We need a front half for a breaker case of 76.2 × 130 mm. Depths are from the mounting plate, heights from the lower end, widths from the middle.

- Rear half: its edge lies at depth 54 between heights 7.5 and 46, 30.8 up to 113.8, 44.3 beyond. Screw pilots: ±12.7, heights 13.4 and 97.
- Outer pole cassettes: fronts at depth 38.3, to be held down.
- Trip bar: 5 mm, axis at depth 52, height 28, in bearings open to the front.
- Terminal screws: M6 × 16, heads 10.5 × 3.3 mm, at 0 and ±25.4, heights 11 and 119. They must back out of 6 mm bars on pads at depth 24.5, with 2.1 mm of washers.
- Two accessories, 14 × 30 × 22 mm, above trip-bar paddles that end at height 55.5.
- Lid: seats at depth 65, heights 42.5 to 112.5. Hooks at ±22 on its lower edge; 3.5 mm tapping screws at ±10.75, height 107.5.
- Trip button: 2.8 mm stem, 12.3 right of the middle, height 46.2, in a return spring of 4 mm outside and 7.5 mm fitted length under a collar at depth 70.8. Its snap leg, 2.8 × 1 mm, is 16.8 right.
- Snap-in panel: 21.8 × 7.8 × 1.2 mm, upright, flush at depth 70, its centre 32.1 right, height 30.2.
- Handle skirt: 17.2 mm wide, central.
- M4 mounting screws: ±12.7, heights 7.75 and 122.25.

Yearly number: 200,000.

Most of this cover's shape comes from holding the works down while leaving every screw within reach. It is injection moulded in PA6-GF30 V0, with 2 mm walls. The parting follows the stepped edge, and a slide at each end forms the pockets in the end faces.

The accessory pockets are 16.8 × 37 mm at the mouth and 24.7 mm deep. Draft leaves 16.4 mm of width, and the paddle leaves 33 mm of height. Their backs stop 0.1 mm in front of the outer cassettes, so these cannot lift. A rib ends 0.15 mm in front of the trip bar and closes its bearings.

A terminal screw clear of its bar and washers brings the top of its head to 24.5 + 6 + 2.1 + 16 + 3.3 = 51.9 mm, so the room over it runs to depth 54. The tool hole beyond is 7 mm, which keeps the 10.5 mm head captive.

At its ends, the deck's central opening is 17.8 mm wide, 0.3 mm a side more than the handle's skirt. The mounting screws seat at depth 59.

The model, in CadQuery:

```python
"""Main cover."""

from math import radians, tan
import cadquery as cq

BOTH, DRAFT = (-1, 1), 0.5
PITCH = 25.4
HEIGHT = 130
DEPTH = 70
WALL = 2
HALF, MIDDLE = 1.5 * PITCH, HEIGHT / 2
POLES, GAPS = (-PITCH, 0, PITCH), (-PITCH / 2, PITCH / 2)
BAY = 17.5
TOP = HEIGHT - BAY
ENDS = (cq.Location(), cq.Location((0, HEIGHT, 0), (0, 0, 1), 180))
SEAM_END, SEAM_LOW, SEAM_HIGH, DECK = 44.3, 30.8, 54, 65
SEAM = [(SEAM_END, -30), (SEAM_END, 7.4), (SEAM_HIGH, 7.6), (SEAM_HIGH, 45.8), (SEAM_LOW, 46.2), (SEAM_LOW, 113.6),
        (SEAM_END, 113.9), (SEAM_END, HEIGHT + 30)]
SEAM_PLAY = 0.2  # at the seam's steps
RECESS, RECESS_DEEP = (90, 105), 1.5  # channel in each side, for the accessories' wires
SLOT_NECK, SLOT_HEAD, SLOT_LIP, SLOT_DEEP = 2, 4.8, 1.8, 3.4  # T-slots for phase barriers; their lips taper with the draft
END_POCKET, END_SLIT = (6.25, 5.6, (47.5, 60.7)), (9.3, 5.6, (46.2, 47.6))  # in the cover's ends: half width, how deep, from and to
END_FACE, STEP_FACE, COUNTERBORE, CORNER_NOTCH, GROOVE_SPAN = 62.2, 63.4, 8.6, (33.5, 12), 13.4  # front of the terminal blocks
MOUNT_Z, MOUNT_D, MOUNT_SEAT = 7.75, 4.5, 59  # M4 mounting screws, 25.4 x 114.5 apart
TERMINAL_Z = 11
TOOL_HOLE = 7
HEAD_ROOM = (11.2, 54)
CASE_SCREW_SEAT, CASE_SCREW_LOW = 56, 13.4
CASE_SCREW_HIGH = 97  # under the accessory cover
LID_SCREWS = [(s * 10.75, 107.5) for s in BOTH]
LID_HOOK_X = 22
NOSE = 45
NOSE_LOW, NOSE_HIGH = MIDDLE - NOSE / 2, MIDDLE + NOSE / 2
LOWER_PANEL, LOWER_PANEL_AT = (21.8, 7.8), cq.Location((32.1, 30.2, DEPTH), (0, 0, 1), 90)
PANEL_T, PANEL_LEG, PANEL_GRIP, PANEL_LEG_WIDE = 1.2, 7.5, 5.5, 4.6  # snap legs
BUTTON_Z = 46.2
STEM_X = 12.3
COLLAR = (70.8, 72)
KEY_X = (16.3, 17.3)
KEY_HALF = 1.4
KEY_BARB = 0.7
POCKET_X, POCKET_LOW, POCKET_WINDOW, PADDLE_END = (18, 34.8), 52, (66, 78), 55.5  # accessory pockets
SHELL = 9.5
SHELL_FRONT = 38.3
SKIRT_HALF = 8.6
BAR = (52, 28)
BAR_D = 5
BEARING_R = BAR_D / 2 + 0.15
RETURN_SPRING = (0.4, 4, 7.5)


def drafted(sketch, z):
    """Extrudes a sketch from z[0] to z[1], narrowing by the draft."""
    solid = cq.Workplane().placeSketch(sketch).extrude(abs(z[1] - z[0]), taper=DRAFT)
    if z[1] < z[0]:
        solid = solid.mirror("XY")
    return solid.translate((0, 0, z[0]))


def block(x, y, z, r=0, corners=None):
    (x0, x1), (y0, y1) = sorted(x), sorted(y)
    sketch = cq.Sketch().rect(x1 - x0, y1 - y0)
    if r:
        sketch = sketch.vertices(corners).fillet(r)
    return drafted(sketch, z).translate(((x0 + x1) / 2, (y0 + y1) / 2, 0))


def widening(x, y, z):
    """A block that widens by the draft from z[0] up to z[1]."""
    d = (z[1] - z[0]) * tan(radians(DRAFT))
    return block((min(x) - d, max(x) + d), (min(y) - d, max(y) + d), (z[1], z[0]))


def peg(at, d, z):
    high = z[1] - z[0]
    return cq.Workplane(obj=cq.Solid.makeCone(d / 2, d / 2 - abs(high) * tan(radians(DRAFT)), abs(high),
                                              cq.Vector(at[0], at[1], z[0]), cq.Vector(0, 0, high)))


def box(x, y, z):
    low, high = zip(sorted(x), sorted(y), sorted(z))
    return cq.Workplane().box(*[b - a for a, b in zip(low, high)], centered=False).translate(low)


def rod(at, d, z):
    return cq.Workplane(origin=(at[0], at[1], min(z))).circle(d / 2).extrude(abs(z[1] - z[0]))


def across(points, half):
    """Extrudes a (depth, height) profile to both sides of a piece that is seen from the front."""
    return cq.Workplane("ZY").polyline(points).close().extrude(half, both=True)


def pm(half, centre=0):
    return centre - half, centre + half


def placed(tool, *places):
    """Copies of a tool at the given locations."""
    return cq.Workplane().newObject([shape.moved(place) for place in places for shape in tool.vals()])


def at_ends(xs):
    """Locations in a row along each end."""
    return [end * cq.Location((x, 0, 0)) for end in ENDS for x in xs]


def case_front():
    z = (SEAM_LOW, DEPTH)
    case = block(pm(HALF), (0, HEIGHT), z)
    for s in BOTH:
        case = case.cut(widening(pm(RECESS_DEEP, s * HALF), RECESS, z))
    slot = widening(pm(SLOT_NECK / 2), (-SLOT_DEEP, (SLOT_LIP + SLOT_DEEP) / 2), z)
    slot = slot.union(widening(pm(SLOT_HEAD / 2), (SLOT_LIP, SLOT_DEEP), z))
    return case.cut(placed(slot, *at_ends((-HALF, *GAPS, HALF))))


def room(low):
    z = (SEAM_LOW, DECK - WALL)
    space = block(pm(HALF - WALL), (low, HEIGHT - low), z)
    for s in BOTH:
        space = space.cut(widening(pm(RECESS_DEEP + 1.1, s * HALF), (RECESS[0] - 1.5, RECESS[1] + 1.5), z))
    return space


def cover_hollow():
    p = room(BAY + WALL)
    p = p.union(block(pm(HALF - WALL - 0.3), (BAY + WALL + 0.3, NOSE_LOW - WALL), (DECK - WALL, DEPTH - WALL)))
    for x in POLES:
        p = p.union(block(pm(SHELL + 0.3, x), (TOP - 4, TOP + 2), (SEAM_LOW, SEAM_END)))
    for s in BOTH:  # backs of the accessory pockets, which hold the cassettes down
        p = p.cut(block((s * 16.2, s * HALF), (POCKET_LOW - WALL, RECESS[0] + 1), (DECK, SHELL_FRONT + 0.1)))
        p = p.union(block(pm(1.8, s * PITCH), (POCKET_LOW - 3, PADDLE_END + 0.7), (SHELL_FRONT, BAR[0] + 2)))  # way for the trip bar's paddle
    for x in GAPS:  # coring between the poles, and the wells of the upper case screws
        p = p.union(block(pm(2.6, x), (113.9, 118.6), (SEAM_END, 57.4), r=0.8))
        p = p.union(block(pm(2.4, x), (114.1, 116.8), (57.4, 61.5), r=0.6))
        p = p.union(block(pm(1.7, x), (TOP - 4, TOP - 0.3), (SEAM_LOW, DECK - WALL)))
        p = p.cut(peg((x, CASE_SCREW_HIGH), 9, (DECK, SHELL_FRONT + 0.1)))
        p = p.cut(peg((x, CASE_SCREW_HIGH), 6, (SHELL_FRONT + 1, SEAM_LOW)))
    for at in LID_SCREWS:
        p = p.cut(peg(at, 7.6, (DECK, 51.5)))
    p = p.cut(peg((STEM_X, BUTTON_Z), 5.8, (DECK, 58)))
    p = p.cut(block(pm(21), pm(0.9, BAR[1]), (DEPTH, BAR[0] + BEARING_R)))  # closes the trip bar's bearings
    p = p.cut(placed(panel_boss(*LOWER_PANEL), LOWER_PANEL_AT))
    poles = at_ends(POLES)  # coring round the tool holes
    p = p.union(placed(block(pm(8.4), (7, BAY), (SEAM_LOW, 57.4)), *poles))
    p = p.union(placed(block(pm(6.8), (7.3, BAY - 0.3), (57.4, 60.8)), *poles))
    p = p.cut(placed(peg((0, TERMINAL_Z), TOOL_HOLE + 2.8, (62, HEAD_ROOM[1])), *poles))
    p = p.union(placed(block(pm(HEAD_ROOM[0] / 2), pm(HEAD_ROOM[0] / 2, TERMINAL_Z), (SEAM_END, HEAD_ROOM[1])), *poles))
    # way for the handle's skirt
    return p.union(block(pm(SKIRT_HALF + 0.3), (NOSE_LOW - 3, NOSE_LOW + 1), (DECK - WALL, DEPTH - WALL)))


def panel_boss(long, wide):
    boss = block(pm(long / 2 + 2.4), pm(wide / 2 + 1.4), (0, -PANEL_T - 1.6))
    return boss.union(block(pm(PANEL_GRIP + 1.6), pm(PANEL_LEG_WIDE / 2 + 1.8), (0, -PANEL_LEG + 0.05)))


def panel_seat(long, wide):
    seat = box(pm(long / 2 + 0.25), pm(wide / 2 + 0.25), (-PANEL_T, 0))
    return seat.union(block(pm(PANEL_GRIP + 0.15), pm(PANEL_LEG_WIDE / 2 + 0.25), (0, -PANEL_LEG - 2)))


def corner_notch(s):
    notch = block((s * CORNER_NOTCH[0], s * (HALF + 1)), (SLOT_DEEP - 0.2, CORNER_NOTCH[1]), (DECK, MOUNT_SEAT))
    return notch.faces("<Z").edges("not <Y").fillet(0.6)


p = case_front()
p = p.intersect(across([(0, 0), (END_FACE, 0), (STEP_FACE, BAY), (DEPTH, BAY + 0.1), (DEPTH, NOSE_LOW - 0.1), (DECK, NOSE_LOW),
                        (DECK, TOP), (STEP_FACE, TOP), (END_FACE, HEIGHT), (0, HEIGHT)], HALF + 1))
behind_seam = across([(-30, -30), *SEAM, (-30, HEIGHT + 30)], HALF + 1)
for s in BOTH:
    p = p.cut(behind_seam.translate((0, s * SEAM_PLAY, 0)))
p = p.cut(cover_hollow())

p = p.union(placed(block(pm(0.7), (2.2, 5.6), (62, 63.5), r=0.6), *ENDS))  # key for a terminal shield
poles = at_ends(POLES)
p = p.cut(placed(peg((0, TERMINAL_Z), TOOL_HOLE, (DECK, HEAD_ROOM[1])), *poles))
p = p.cut(placed(box(pm(END_SLIT[0]), (0, END_SLIT[1]), END_SLIT[2]), *poles))
# pocket in the end face
pocket = block(pm(END_POCKET[0]), END_POCKET[2], (0, -END_POCKET[1])).rotate((0, 0, 0), (1, 0, 0), 90)
p = p.cut(placed(pocket, *poles))
# shallow grooves beside the tool hole
groove = across([(END_FACE - 0.3, 3.6), (DECK, 3.6), (DECK, BAY - 0.3), (STEP_FACE - 0.5, BAY - 0.3)], 0.7)
p = p.cut(placed(groove, *at_ends([x + s * GROOVE_SPAN / 2 for x in POLES for s in BOTH])))
p = p.cut(placed(peg((0, MOUNT_Z), MOUNT_D + 0.4, (DECK, SEAM_END - 1)), *at_ends((-HALF, *GAPS, HALF))))
for s in BOTH:
    p = p.cut(placed(corner_notch(s), *ENDS))

for x in GAPS:  # seats of the mounting and case screws
    p = p.cut(peg((x, HEIGHT - MOUNT_Z), COUNTERBORE, (DECK, MOUNT_SEAT)))
    p = p.cut(block(pm(SLOT_HEAD / 2 + 0.35, x), (HEIGHT - MOUNT_Z, HEIGHT - SLOT_LIP - 0.2), (DECK, MOUNT_SEAT)))
    p = p.cut(block(pm(4.5, x), (SLOT_DEEP - 0.4, BAY - 0.1), (DECK, MOUNT_SEAT), r=3.5, corners="<Y"))
    for z, seat in ((CASE_SCREW_LOW, CASE_SCREW_SEAT), (CASE_SCREW_HIGH, SHELL_FRONT + WALL)):
        p = p.cut(peg((x, z), 5.8 + (DECK - seat) * 2 * tan(radians(DRAFT)), (DECK, seat)))
        p = p.cut(peg((x, z), 3.3, (seat, SEAM_LOW - 1)))
for s in BOTH:  # pockets for switches and releases, with windows to the yoke, and slots for the accessory cover's hooks
    p = p.cut(block([s * x for x in POCKET_X], (POCKET_LOW, RECESS[0] - 1), (DECK, SHELL_FRONT + WALL), r=1))
    p = p.cut(block((s * 13, s * 19), POCKET_WINDOW, (DECK, 57)))
    p = p.cut(box(pm(3.3, s * LID_HOOK_X), (NOSE_LOW, NOSE_LOW + 2.4), (DECK - WALL, DECK)))
p = p.cut(box(pm(SKIRT_HALF + 0.3), (NOSE_LOW, 98), (DECK - WALL, DECK)))  # opening for the handle and its yoke
p = p.cut(box(pm(14), (49.1, NOSE_HIGH), (DECK - WALL, DECK)))
for at in LID_SCREWS:
    p = p.cut(peg(at, 3.05, (DECK, 53)))
p = p.cut(peg((STEM_X, BUTTON_Z), 3.1, (DECK, 58)))
p = p.cut(rod((STEM_X, BUTTON_Z), 4.2, (DECK, COLLAR[0] - RETURN_SPRING[2])))
p = p.cut(box((KEY_X[0] - KEY_BARB - 0.2, KEY_X[1] + 0.1), pm(KEY_HALF + 0.15, BUTTON_Z), (DECK - WALL, DECK)))
p = p.cut(placed(panel_seat(*LOWER_PANEL), LOWER_PANEL_AT))
p = p.cut(placed(box(pm(3.25), (-7, 0), (-PANEL_T, 0)), LOWER_PANEL_AT))
p = p.cut(placed(box((-11.8, 0), pm(3.1), (-PANEL_T, 0)), LOWER_PANEL_AT))

result = p
```
